Design the wall between gear and motor in a robot joint. It holds the motor shaft's front bearing and keeps gear grease out of the motor.

Zero is the gear's rear face, plus toward the motor. The gear is 110 mm across in a 110 mm housing bore; twelve M4 pass through on a 102 mm circle, first at 15°. Inside it a 61 mm room is free down to -19. The motor sleeve's face is at +3, its bore 78 mm; it has four M2 threads on the 102 mm circle at 0°, 90°, 180° and 270°, and a 3 mm pin at 30°. The windings leave 55 mm free from +6, and the rotor starts at +10.

The bearing, 30 × 42 × 7, sits from -2 to +5 and takes 164 N of thrust either way from the gear. A wave spring in the motor also presses it toward the gear with 180 N. A retaining ring on the shaft, 33.6 mm across, lies just before it. The 30 mm shaft is ground for a 30 × 37 × 4 seal from -19 to -4, at 3,030 rpm. We need 1,500 a year.

Bearing seat, seal seat and both pilots must share one axis, so this is a turned part, in 6061-T6.

A 3 mm flange, 109.96 mm across, is clamped between gear and sleeve. A 77.96 mm pilot centres the sleeve. The bearing rests on a step at -2, and a snap ring in a 43.2 mm groove holds it from behind. At 164 N the land behind the groove shears at only about 1 MPa.

The seal sits at -8.5 to -4.5, in a 50 mm nose that reaches into the gear's free room. That leaves 2.5 mm before the bearing for the shaft's retaining ring. On the motor side the hub is 53 mm across and ends at +8, clear of windings and rotor.

A 90 × 1.5 O-ring in the gear-side face lies inside the screw circle, so grease cannot creep out along the screws. The M2 heads are countersunk below that face, because the gear must lie flat on it.

CAD program (CadQuery, mm):

```python
"""Large bearing plate. Z counts from the joint's output seam toward the motor; the gear's rear face, the brief's zero, is at Z = 28."""

import math
import cadquery as cq

CLEARANCE = {2: 2.4, 4: 4.5}
COUNTERSUNK = {2: 4.48}  # across the head
PILOT_PLAY = 0.04  # off a spigot's diameter
EDGE = 0.3
# size 25 hat-type strain wave unit
reducer, ring_circle, ring_screws = 110, 102, 12
screw = 4
brim = (25, 28)
brim_ring = (90, 1.5)  # the O-ring that shuts its grease room: bore and cord
# shaft, bearings 6806 and motor
bearing, seal, hub = (30, 42, 7), (30, 37, 4), 50
snap = 1.5  # Seeger snap ring SB 42: thickness
snap_root = 43.2  # diameter of its groove
plate, flange = 3, 3
stator = (53, 78, 32)
lip = 1.5
plate_screw = (5, 0.7)  # length, and its head below the bearing plate's face

sleeve_face = brim[1] + plate
shoulder = sleeve_face + flange
front_seat = shoulder - 1 - bearing[2]
DOWEL = (3, 8)
MOTOR_DOWEL_SLIP = DOWEL[0] + 0.2  # its holes in housing and bearing plate
SNAP_PLAY = 0.1  # in the width of a snap ring's groove
FACE_GROOVES = {1.5: (2.1, 1.15)}  # width and depth by the O-ring's cord: squeezed a quarter, filled to three quarters


def outline(*corners):
    """A half section as (radius, z) points, from corners (diameter, z) or (diameter, z, chamfer)."""
    spots, points = [cq.Vector(c[0] / 2, c[1]) for c in corners], []
    for k, corner in enumerate(corners):
        sides = (spots[k - 1], spots[(k + 1) % len(spots)])
        points += [spots[k] + (side - spots[k]).normalized() * corner[2] for side in sides] if corner[2:] else [spots[k]]
    return [(p.x, p.y) for p in points]


seal_seat = front_seat - 2.5 - seal[2]
nose = seal_seat - lip
pilot = stator[1] - PILOT_PLAY
low = front_seat + bearing[2]
high = low + snap + SNAP_PLAY

bearing_plate_outline = outline(
    (bearing[0] + 2, nose), (hub, nose, 1), (hub, brim[1]), (reducer - PILOT_PLAY, brim[1], EDGE), (reducer - PILOT_PLAY, sleeve_face, EDGE),
    (pilot, sleeve_face), (pilot, low, EDGE), (stator[0], low), (stator[0], low + 3, EDGE), (bearing[1], low + 3, EDGE),
    (bearing[1], high), (snap_root, high), (snap_root, low), (bearing[1], low), (bearing[1], front_seat), (seal[1], front_seat, EDGE),
    (seal[1], seal_seat), (bearing[0] + 2, seal_seat))

groove_width, groove_depth = FACE_GROOVES[brim_ring[1]]
face_groove = (
    cq.Workplane("XY", origin=(0, 0, brim[1]))
    .circle(brim_ring[0] / 2 + groove_width)
    .circle(brim_ring[0] / 2)
    .extrude(groove_depth)
)

part = (
    cq.Workplane("XZ")
    .polyline(bearing_plate_outline)
    .close()
    .revolve(360, (0, 0), (0, 1))
    .cut(face_groove)
)

# The gear's side of the plate, seen from below
gear_face = cq.Workplane(cq.Plane(origin=(0, 0, brim[1]), xDir=(1, 0, 0), normal=(0, 0, -1)))

part = (
    part.copyWorkplane(gear_face)
    .polarArray(ring_circle / 2, 180 / ring_screws, 360, ring_screws)
    .hole(CLEARANCE[screw])
)

# They hold the bearing plate on the motor sleeve against the wave spring.
part = (
    part.copyWorkplane(gear_face)
    .polarArray(ring_circle / 2, 0, 360, 4)
    .cskHole(CLEARANCE[2], COUNTERSUNK[2] + 2 * plate_screw[1], 90)
)

# Between two ring screws; it clocks bearing plate, motor sleeve and housing.
dowel_angle = math.radians(360 / ring_screws)
part = (
    part.copyWorkplane(gear_face)
    .pushPoints([(ring_circle / 2 * math.cos(dowel_angle), -ring_circle / 2 * math.sin(dowel_angle))])
    .hole(MOTOR_DOWEL_SLIP)
)

result = part
```
